This part closes the back of a motor housing and carries the shaft's rear bearing and the position sensor. Datum: the housing's rear face and the shaft axis; plus is rearward.

- Housing: 191 square, with its corners cut out beyond x and y ±64 (inner radius 14) and open grooves 7 deep in its sides; bore 172, 9 deep; M8 threads at x ±77.5, y ±57.
- Bearing 62 x 16, from −47 to −31: 400 N radial. It must slide but not creep round. A wave spring needs 3 mm behind it.
- Sensor 52.4 x 22, from −25 to −3, turned to zero at assembly. Three M3 clamps on a 60 circle, heels at −5.
- Circuit board: underside at +5, M3 at x ±42, y −18 and −42.
- Battery clip: M3 at y +45, seat at −19.5.
- Cover: joint at +19, M4 at x ±59.5, y ±69.5.
- Windings fill the space ahead of −27 outside radius 55.

About 110 C, coolant splash outside. 3,000 a year.

One piece has to align bearing and sensor, seal the housing and offer a dozen fixing points at different depths. That suits a die casting in A380, with only seats, joints and threads machined.

The spigot is 171.93 across in the 172 bore. Its 168.8 groove squeezes a 2 mm O-ring to 1.6. A 3.5 mm rim covers the ends of the housing's grooves.

The bearing seat is 62.02, so the bearing can slide. A groove of 64.4 in its middle takes a 1.5 mm O-ring, squeezed to 1.2, which keeps the outer ring from turning. The seat runs 3 mm past the bearing for the spring.

Behind a 3 mm web, the sensor's seat is 52.42, free enough to turn it to zero. The floor round it is a 4 mm dish at −25, which clears the windings by 2. Bosses rise from it to the board and the clamps. The two board bosses at y −42 are cut off inside the dish's wall. Whole, they would stand up to 1.7 proud of the dish's outside between −22 and −13, and narrow rearward there, which would be an undercut of 0.2 in the front die half. The M8 heads sit on lugs at +10, outside the cover's wall.

The model, in CadQuery:

```python
"""Rear shield. z runs rearward from the motor's mounting face, so the housing's rear face, the brief's datum, is at z = 288."""

import math
import cadquery as cq

STOCK = 0.5  # machining stock on the die castings
TAP_DRILL = {3: 2.5, 4: 3.3, 5: 4.2, 6: 5, 8: 6.8, 10: 8.5, 12: 10.2}
PITCH = {3: 0.5, 4: 0.7, 5: 0.8, 6: 1, 8: 1.25, 10: 1.5, 12: 1.75}
CLEARANCE = {3: 3.4, 4: 4.5, 6: 6.6, 8: 9}
LEAD_IN = 0.5
FLANGE = 192
TIE_A = 57
TIE_B = 77.5
TIE_THREAD = 8
REGISTER_D, SPIGOT_PLAY, SPIGOT_L, SPIGOT_BORE = 172, 0.07, 8, 162
ORING_GROOVE_D = 168.8
ORING_GROOVE_W = 2.7
ORING_LAND = 2.5
HOUSING, HOUSING_END = 191, 288
CHANNEL, CHANNEL_R = 64, 14
REAR_BEARING, REAR_BEARING_Z = (30, 62, 16), 241  # 6206
FLOAT_PLAY = 0.02
CREEP_GROOVE_D = 64.4
CREEP_GROOVE_W = 2
RIM_T, WALL_TOP, LUG_TOP = 3.5, 307, 298
WALL_OUTLINE = [(64, 74, 4), (64, 66, 4), (70, 60, 4)]
WALL_INSIDE = [(54, 69, 1.5), (54, 64, 3), (59, 64, 3), (65, 58, 3)]
COVER_SCREW = (59.5, 69.5)
COVER_THREAD = 4
COVER_DEPTH, SMALL_DEPTH, LUG_SPOT_D, SHIELD_CORE_D = 9.5, 8, 14, 7
WAVE_SPRING_H, SHIELD_BORE, REAR_HUB_D, REAR_HUB_Z = 3, 49.5, 70, 239
DISH_Z, DISH_WALL, DISH_D = 263, 4, (116, 124)
RESOLVER_D = 52.4
RESOLVER_L = 22
CLAMP_PCD = 60
CLAMP_ANGLES = (30, 150, 270)
CLAMP_HEEL = 2
SMALL_THREAD = 3
BOARD_Y = -30
BOARD_Z = 293
BOARD_HOLES = (84, 24)
CELL_Y = 45
CELL_PAD_D, CELL_PAD_H = 12, 1.5
CREEP_Z = REAR_BEARING_Z + REAR_BEARING[2] / 2
SPRING_Z = REAR_BEARING_Z + REAR_BEARING[2]
RIM_Z = HOUSING_END + RIM_T
DISH_FLOOR = DISH_Z + DISH_WALL
CLAMP_Z = DISH_Z + RESOLVER_L - CLAMP_HEEL
CLIP_Z = DISH_FLOOR + CELL_PAD_H


def polar(r, angle):
    return r * math.cos(math.radians(angle)), r * math.sin(math.radians(angle))


def corners_of(x, y):
    return [(x, y), (-x, y), (-x, -y), (x, -y)]


TIE_REAR = corners_of(TIE_B, TIE_A)
BOARD_SCREWS = [(x, BOARD_Y + y) for x, y in corners_of(BOARD_HOLES[0] / 2, BOARD_HOLES[1] / 2)]
CLAMP_SCREWS = [polar(CLAMP_PCD / 2, a) for a in CLAMP_ANGLES]


def at(z):
    return cq.Workplane("XY", origin=(0, 0, z))


def outline(points, sketch):
    """A closed wire through corners (x, y), or (x, y, radius) where they are rounded."""
    corners = [cq.Vector(p[0], p[1], 0) for p in points]
    for k, corner in enumerate(corners):
        radius = points[k][2] if len(points[k]) > 2 else 0
        back = (corners[k - 1] - corner).normalized()
        ahead = (corners[(k + 1) % len(corners)] - corner).normalized()
        half = back.getAngle(ahead) / 2
        leg = radius / math.tan(half) if radius else 0
        start = corner + back * leg
        sketch = sketch.lineTo(start.x, start.y) if k else sketch.moveTo(start.x, start.y)
        if radius:
            middle = corner + (back + ahead).normalized() * (radius / math.sin(half) - radius)
            end = corner + ahead * leg
            sketch = sketch.threePointArc((middle.x, middle.y), (end.x, end.y))
    return sketch.close()


def turned(points):
    """Revolves a section of (radius, z) corners about z."""
    return outline(points, cq.Workplane("XZ")).revolve(360, (0, 0), (0, 1))


def pegs(places, d, z0, z1, draft=0):
    """Round bosses or holes, d across at z0, narrowing toward z1."""
    return at(z0).pushPoints(places).circle(d / 2).extrude(z1 - z0, taper=draft)


def drill_depth(thread, depth):
    return depth + 2 * PITCH[thread]


def tapped(places, thread, z, depth):
    """Blind tapped holes, down from z."""
    drilled = pegs(places, TAP_DRILL[thread], z, z - drill_depth(thread, depth))
    return drilled.union(pegs(places, thread, z, z - depth))


def four_corners(corner):
    """Mirrors the corners of one quarter about both axes."""
    half = corner + [(x, -y, r) for x, y, r in corner[::-1]]
    return half + [(-x, y, r) for x, y, r in half[::-1]]


HOUSING_OUTLINE = [(CHANNEL, HOUSING / 2, 0.8), (CHANNEL, CHANNEL, CHANNEL_R), (HOUSING / 2, CHANNEL, 0.8)]


def spigot_cut(face, way):
    """What the lathe takes off round a spigot that stands on this face; way is +1 rearward."""
    r, root = (REGISTER_D - SPIGOT_PLAY) / 2, ORING_GROOVE_D / 2
    section = [(FLANGE, 0), (r, 0), (r, ORING_LAND), (root, ORING_LAND), (root, ORING_LAND + ORING_GROOVE_W), (r, ORING_LAND + ORING_GROOVE_W),
               (r, SPIGOT_L - 1), (r - LEAD_IN, SPIGOT_L), (SPIGOT_BORE / 2 - 2, SPIGOT_L), (SPIGOT_BORE / 2 - 2, SPIGOT_L + 1), (FLANGE, SPIGOT_L + 1)]
    return [(radius, face + way * z) for radius, z in section]


def spigot_cast(face, way):
    r = REGISTER_D / 2 + STOCK
    section = [(SPIGOT_BORE / 2 - 0.5, STOCK), (r + 0.25, STOCK), (r, SPIGOT_L + STOCK), (SPIGOT_BORE / 2, SPIGOT_L + STOCK)]
    return [(radius, face + way * z) for radius, z in section]


def shield_casting():
    front, top, hub_front = HOUSING_END - STOCK, WALL_TOP + STOCK, REAR_HUB_Z - STOCK
    floor_r, mouth_r, seat, resolver = DISH_D[0] / 2, DISH_D[1] / 2, REAR_BEARING[1] / 2, RESOLVER_D / 2

    casting = outline(four_corners(HOUSING_OUTLINE), at(front)).extrude(RIM_Z - front, taper=2)
    casting = casting.union(outline(four_corners(WALL_OUTLINE), at(top)).extrude(RIM_Z - top, taper=-1.3))
    # the foot of the wall
    casting = casting.edges(cq.selectors.BoxSelector((-75, -75, RIM_Z - 0.1), (75, 75, RIM_Z + 0.1), boundingbox=True)).fillet(0.8)
    lugs = (
        at(RIM_Z)
        .pushPoints([(x - math.copysign(5, x), y) for x, y in TIE_REAR])
        .slot2D(10 + 13.4, 13.4)
        .extrude(LUG_TOP + STOCK - RIM_Z, taper=2)
    )
    casting = casting.union(lugs).union(turned(spigot_cast(HOUSING_END, -1)))
    casting = casting.union(turned([(0, hub_front), (REAR_HUB_D / 2 - 0.4, hub_front), (REAR_HUB_D / 2 + 0.2, DISH_Z, 1), (floor_r + DISH_WALL - 0.5, DISH_Z, 4),
                                    (mouth_r + DISH_WALL - 0.5, front), (0, front)]))

    # Feedback room
    room = outline(four_corners(WALL_INSIDE), at(top)).extrude(RIM_Z - top, taper=2.5).faces("<Z").edges().fillet(0.6)
    casting = casting.cut(room)
    casting = casting.cut(turned([(0, RIM_Z), (mouth_r, RIM_Z), (floor_r, DISH_FLOOR, 2), (resolver + 5, DISH_FLOOR, 1.5), (resolver + 4.3, CLAMP_Z), (0, CLAMP_Z)]))
    casting = casting.union(pegs(CLAMP_SCREWS, 8.6, DISH_FLOOR, CLAMP_Z, 2))
    # cut off inside the dish's wall: outside it they would be an undercut
    bosses = pegs(BOARD_SCREWS, 8.5, DISH_FLOOR - 1, BOARD_Z, 1.5).intersect(
        turned([(0, DISH_Z), (floor_r + DISH_WALL / 2, DISH_Z), (mouth_r + DISH_WALL / 2, BOARD_Z + 1), (0, BOARD_Z + 1)])
    )
    casting = casting.union(bosses).union(pegs([(0, CELL_Y)], CELL_PAD_D, DISH_FLOOR, CLIP_Z, 5))

    # Cored bores
    spring_seat = SPRING_Z + WAVE_SPRING_H - STOCK
    casting = casting.cut(turned([(0, hub_front), (seat - 0.25, hub_front), (seat - 0.7, spring_seat), (SHIELD_BORE / 2 + 0.4, spring_seat), (SHIELD_BORE / 2, DISH_Z + STOCK),
                                  (resolver - 0.7, DISH_Z + STOCK), (resolver - 0.25, CLAMP_Z), (0, CLAMP_Z)]))
    return (
        casting
        .cut(pegs(TIE_REAR, CLEARANCE[TIE_THREAD] - 0.5, LUG_TOP + STOCK, front, 3))
        .cut(pegs(corners_of(*COVER_SCREW), TAP_DRILL[COVER_THREAD] - 0.1, top, top - COVER_DEPTH, 3))
        .cut(pegs(corners_of(*COVER_SCREW), SHIELD_CORE_D, front, RIM_Z, 3))
    )


SHIELD_FRONT_BORE = [((REAR_BEARING[1] + FLOAT_PLAY) / 2 + LEAD_IN, REAR_HUB_Z), ((REAR_BEARING[1] + FLOAT_PLAY) / 2, REAR_HUB_Z + 2 * LEAD_IN),
                     ((REAR_BEARING[1] + FLOAT_PLAY) / 2, SPRING_Z + WAVE_SPRING_H), (SHIELD_BORE / 2, SPRING_Z + WAVE_SPRING_H)]
SHIELD_REAR_BORE = [((RESOLVER_D + FLOAT_PLAY) / 2 + LEAD_IN, CLAMP_Z), ((RESOLVER_D + FLOAT_PLAY) / 2, CLAMP_Z - LEAD_IN), ((RESOLVER_D + FLOAT_PLAY) / 2, DISH_Z), (SHIELD_BORE / 2 - 1, DISH_Z)]

shield = (
    shield_casting()
    .cut(turned(spigot_cut(HOUSING_END, -1)))
    .cut(turned([(0, REAR_HUB_Z - 1), (REAR_HUB_D, REAR_HUB_Z - 1), (REAR_HUB_D, REAR_HUB_Z), *SHIELD_FRONT_BORE, (0, SHIELD_FRONT_BORE[-1][1])]))
    .cut(pegs([(0, 0)], CREEP_GROOVE_D, CREEP_Z - CREEP_GROOVE_W / 2, CREEP_Z + CREEP_GROOVE_W / 2))
    .cut(turned([(0, CLAMP_Z), *SHIELD_REAR_BORE, (0, DISH_Z)]))
    .cut(pegs([(0, 0)], FLANGE * 2, WALL_TOP, WALL_TOP + 1))
    .cut(pegs(TIE_REAR, LUG_SPOT_D, LUG_TOP, WALL_TOP))
    .cut(pegs(TIE_REAR, CLEARANCE[TIE_THREAD], HOUSING_END, LUG_TOP))
    .cut(tapped(corners_of(*COVER_SCREW), COVER_THREAD, WALL_TOP, COVER_DEPTH))
    .cut(tapped(CLAMP_SCREWS, SMALL_THREAD, CLAMP_Z, SMALL_DEPTH))
    .cut(tapped(BOARD_SCREWS, SMALL_THREAD, BOARD_Z, SMALL_DEPTH))
    .cut(pegs([(0, CELL_Y)], SMALL_THREAD, DISH_Z, CLIP_Z))
)

result = shield
```
